- Second bearing support for a spring lever that straddles an arm bar. The lever's metal plate lies on the outer side of the bar, and this piece on the inner side.
- Datum: the axle's axis on the bar's middle plane, x toward the lever's tip, z inward.
- Axle 8 mm, with a 16 mm ball bearing from z = 6 to 11 mm. A 10.5 mm spacer follows it.
- Lever plate: inner face at z = −6 mm, with 4.1 mm holes at (36, −4) and (62, −4).
- Arm bar: 10 mm thick, turning on the same axle. Its heel sweeps a radius of 28.3 mm. The bar itself stays on the lever's −y side, 70° to 165° from it.
- A fixed hanger begins at z = 14.5 mm.
- With the lever upright, a fixed M6 screw end and nut, 42 mm from the axle, reach down to y = 3 mm. Beside them, from z = 6.5 to 14 mm, the arm's edge lands on a rubber stop at y = 5 mm.
- Load: 100 N on the bearing.
- 10 a year.

The piece must hold a bearing on one side of the bar and reach across to the plate on the other. Since 100 N on a 16 × 5 mm seat is only 1.3 MPa, solid PETG is enough. It is printed with the seat upward, and the seat is then bored, because a printed one would not be round.

The arm is 7.5 mm thick and ends at z = 13.5 mm, 1 mm short of the hanger. The bolt heads are sunk 2.7 mm, so they stay below that face. Behind the bearing a 13.5 mm hole leaves a shoulder for the outer ring and lets the spacer through. The wall round the seat is 4 mm.

A bridge, 40 × 16 mm, fills the 12 mm to the lever plate. It starts at x = 29 mm, just outside the heel's sweep, and both M4 bolts pass through it. Its upper edge lies at y = 5 mm and would strike the fixed screw, so it is scalloped down to y = 1 mm there.

The part in CadQuery (millimetres):

```python
"""Inner hub. Carries the inner bearing of the lever, and bridges the arm bar.

It is built with z inward, as in the brief, and mirrored at the end: the result's z points outward.
"""

import math
import cadquery as cq


def polar(radius, angle):
    return (radius * math.cos(angle), radius * math.sin(angle))


LEAD_IN = 0.4
SHOULDER_BEARING = (8, 16, 5, 10.6)  # 688: bore, outside, width, inner ring
SHOULDER_SEAT = SHOULDER_BEARING[1] - 0.01  # bored N7
BEARING_SHOULDER_D = 13.5
HUB_R = 12
GAP = 6  # from the bar's middle plane to the lever plate, and to this piece's arm
HUB_T = 7.5
LEVER_BOLTS = [(36, -4), (62, -4)]
BRIDGE_FROM = 29
LEVER_EDGE = 5
LEVER_BOLT_HOLE = 4.1  # in the lever plate; close, so that this piece can hardly shift on it
HUB_ARM = [(24, LEVER_EDGE, 20), (69, LEVER_EDGE, 2), (69, -11, 3), (30, -13.5, 40)]  # x, y, corner radius
HUB_SINK, BRIDGE_SCALLOP = 2.7, [(31, LEVER_EDGE), (36, 1), (49, 1), (54, LEVER_EDGE)]  # room for the hanger, and for the fixed M6 screw and nut
BUTTON_HEAD = {4: (7.6, 2.2, 2.5)}  # diameter, height, key


def hub_tangent(corner, side):
    """The point where a line from a corner touches the hub's round end."""
    x, y = corner[:2]
    return polar(HUB_R, math.atan2(y, x) + side * math.acos(HUB_R / math.hypot(x, y)))


def round_corners(body, corners, z):
    """Rounds the upright edges whose middles are at height z; a corner's third number is its radius."""
    for x, y, radius in corners:
        body = body.edges("|Z").edges(cq.selectors.NearestToPointSelector((x, y, z))).fillet(radius)
    return body


# the arm, round the bearing at one end
arm = (
    cq.Workplane("XY", origin=(0, 0, GAP))
    .moveTo(*hub_tangent(HUB_ARM[0], 1))
    .lineTo(*HUB_ARM[0][:2])
    .lineTo(*HUB_ARM[1][:2])
    .lineTo(*HUB_ARM[2][:2])
    .lineTo(*HUB_ARM[3][:2])
    .lineTo(*hub_tangent(HUB_ARM[3], -1))
    .threePointArc((-HUB_R, 0), hub_tangent(HUB_ARM[0], 1))
    .close()
    .extrude(HUB_T)
)
arm = round_corners(arm, HUB_ARM, GAP + HUB_T / 2).faces(">Z").edges().chamfer(1.2)

# the bridge over the bar
bridge_start = (BRIDGE_FROM, HUB_ARM[2][1], 1)
bridge = (
    cq.Workplane("XY", origin=(0, 0, -GAP))
    .polyline([bridge_start[:2], (BRIDGE_FROM, LEVER_EDGE), *BRIDGE_SCALLOP, HUB_ARM[1][:2], HUB_ARM[2][:2]])
    .close()
    .extrude(2 * GAP)
)
bridge = round_corners(bridge, [bridge_start, *HUB_ARM[1:3]], 0)

scallop = cq.Workplane("XY", origin=(0, 0, GAP)).polyline(BRIDGE_SCALLOP).close().extrude(0.5)

# the bearing's seat with its lead-in, and the shoulder behind it
seat_end = GAP + SHOULDER_BEARING[2]
bearing_bore = (
    cq.Workplane("XZ")
    .polyline([
        (0, GAP),
        (SHOULDER_SEAT / 2 + LEAD_IN, GAP),
        (SHOULDER_SEAT / 2, GAP + LEAD_IN),
        (SHOULDER_SEAT / 2, seat_end),
        (BEARING_SHOULDER_D / 2, seat_end),
        (BEARING_SHOULDER_D / 2, GAP + HUB_T),
        (0, GAP + HUB_T),
    ])
    .close()
    .revolve(360, (0, 0, 0), (0, 1, 0))
)

part = (
    arm.union(bridge)
    .cut(scallop)
    .cut(bearing_bore)
    .copyWorkplane(cq.Workplane("XY", origin=(0, 0, GAP + HUB_T)))
    .pushPoints(LEVER_BOLTS)
    .cboreHole(LEVER_BOLT_HOLE + 0.1, BUTTON_HEAD[4][0] + 0.4, HUB_SINK)
)

result = part.mirror("XY")
```
